In a drone's nose, a small camera tilts by hand from level to straight down. This part holds the camera and carries one of its two pivots; a separate lid closes its side and carries the other. Datum: tilt axis, camera level, middle of the width; mm.

- Camera: 6.5 square and 3.85 deep, lens barrel 4.8, standing 1.1 ahead of the body, centred 5 above the axis and facing forward. Its ribbon, 5 wide, leaves at the rear.
- Side walls of the nose: 10.3 apart, with 3.2 pivot bores.
- Nose opening: cut through a 1.2 wall and open below; roof 10.85 above the axis; the nose's face is 5.5 ahead of it.
- A fixed rubber pad, 3 wide, 4 high and 1.5 thick, has its free face 5.1 behind the axis and must hold any angle.
- Stops beside the housing: a ledge 2.3 below the axis for level, and a face 0.5 behind it for straight down.
- Moulds may have one side slide.
- 50,000 a year.

The pad decides the lower half. It must press equally at every angle, so the housing is a barrel round the tilt axis. A radius of 5.4 mm overlaps the pad by 0.3 mm. Draft takes 0.04 mm of that, and the pad pushes the trunnion 0.1 mm forward in its bore, so about 0.16 mm of squeeze is left, a tenth of the pad's thickness. In rubber of 4 MPa that presses with about 2 N over 8 mm², and at a friction of 0.5 it holds some 5 mN m; the camera's weight, under 2 g at 5 mm, asks for 0.1 mN m. A box for the camera stands on the barrel and reaches 10.7 mm above the axis, just under the opening's roof.

With its lid the body is 10 mm wide, which leaves 0.15 mm at each side. A 3 mm trunnion turns in the bore. Beside it a 1.8 mm pin, 4.2 mm from the axis and 20° below level at the rear, meets the ledge at one end and the upright face after 90°.

It is moulded in ABS and pulled along the trunnion, which forms the cavity, the pins and the ribbon's slot without slides. The one slide that is allowed makes the lens opening, with a shallow bezel in front. Walls are 1.1 to 1.2 mm, or 1.45 mm round the bezel, and the open side lets the camera slip in before the lid is glued on.

Two ribs inside the closed side square the camera. Without them its 6.5 mm body, in a room 7.6 mm wide, could turn about 11° round the lens, which tips the picture. The ribs lie 2.5 and 7.5 mm above the axis, and the camera is pressed against them as it is glued in. They are 0.53 mm high and end 0.02 mm short of a centred camera, which can move 0.05 mm aside before its barrel meets the opening's edge; ribs of 0.5 mm would use up all of that play. If one rib comes out 0.05 mm higher than the other, the picture tips by 0.6°. They are pulled along the trunnion too.

CAD program (CadQuery, mm):

```python
"""Camera housing."""

from math import cos, radians, sin, sqrt, tan
import cadquery as cq

WALL = 1.2
DRAFT = 0.6
SHUT_DRAFT = 3
CAMERA_W = 10
CAMERA_R = 5.4
CAMERA_TOP = 10.7
CAMERA_BACK = 2.4
LENS_Z, LENS_D, BEZEL_D, BEZEL_DEPTH = 5, 4.8, 6.6, 0.35
CAMERA_RIM = CAMERA_W / 2 - WALL
CAMERA_WALL = 1.1
CAMERA_RIB_ZS, CAMERA_RIB_H = (2.5, 7.5), 0.53  # the camera's barrel has 0.05 of play, with which it reaches the ribs
TRUNNION_D = 3
STOP_D = 1.8
STOP_R = 4.2
STOP_ANGLE = -20
RIBBON_ANGLE = 40


def lean(height, angle=DRAFT):
    return height * tan(radians(angle))


def polar(r, angle):
    return r * cos(radians(angle)), r * sin(radians(angle))


def camera_outline(x, inset=0, front=0):
    """A barrel round the trunnions, with the lens box standing on it; front sets the box's face further back."""
    r = CAMERA_R - inset
    y0, y1 = front - r, CAMERA_BACK - inset
    top = CAMERA_TOP - inset
    start = (y0, sqrt(r * r - y0 * y0))
    return (
        cq.Workplane("YZ", origin=(x, 0, 0))
        .moveTo(*start)
        .lineTo(y0, top - 0.5)
        .tangentArcPoint((y0 + 0.5, top), relative=False)
        .lineTo(y1 - 0.5, top)
        .tangentArcPoint((y1, top - 0.5), relative=False)
        .lineTo(y1, sqrt(r * r - y1 * y1))
        .threePointArc((0, -r), start)
        .close()
        .val()
    )


def camera_pins(side):
    """A trunnion and a stop pin"""
    return (
        cq.Workplane("YZ", origin=(side * (CAMERA_W / 2 - 0.1), 0, 0))
        .circle(TRUNNION_D / 2)
        .moveTo(*polar(STOP_R, STOP_ANGLE))
        .circle(STOP_D / 2)
        .extrude(side * 1.25)
    )


def camera_box(x0, x1, inset=0, front=0):
    """The outline from x0 to x1, with draft."""
    outlines = [camera_outline(x, inset + lean(abs(x - x0)), front) for x in (x0, x1)]
    return cq.Workplane(obj=cq.Solid.makeLoft(outlines, True))


def lens_opening():
    face = cq.Workplane("ZX", origin=(0, -CAMERA_R - 1, LENS_Z))
    hole = face.circle((LENS_D + 0.1) / 2).extrude(1.1 + CAMERA_WALL + BEZEL_DEPTH)
    bezel = face.circle((BEZEL_D + 0.7) / 2).extrude(1 + BEZEL_DEPTH, combine=False, taper=20)
    return hole.union(bezel)


def ribbon_slot():
    plane = cq.Plane(
        origin=(-2.8, *polar(CAMERA_R - 0.5, RIBBON_ANGLE)),
        xDir=(0, *polar(1, RIBBON_ANGLE)),
        normal=(1, 0, 0),
    )
    return cq.Workplane(plane).rect(2, 1.1).extrude(CAMERA_W, taper=-SHUT_DRAFT)


def camera_ribs():
    """Two ribs on the closed side that square the camera about its lens. They root in the side and front walls"""
    return (
        cq.Workplane("YZ", origin=(-CAMERA_RIM - 0.1, 0, 0))
        .pushPoints([(-2, z) for z in CAMERA_RIB_ZS])
        .rect(4, 0.7)
        .extrude(CAMERA_RIB_H + 0.1, taper=DRAFT)
    )


def make_camera_housing():
    return (
        camera_box(CAMERA_RIM, -CAMERA_W / 2)
        .cut(camera_box(CAMERA_RIM, -CAMERA_RIM, CAMERA_WALL, BEZEL_DEPTH))
        .union(camera_pins(-1))
        .union(camera_ribs())
        .cut(lens_opening())
        .cut(ribbon_slot())
    )


result = make_camera_housing()
```
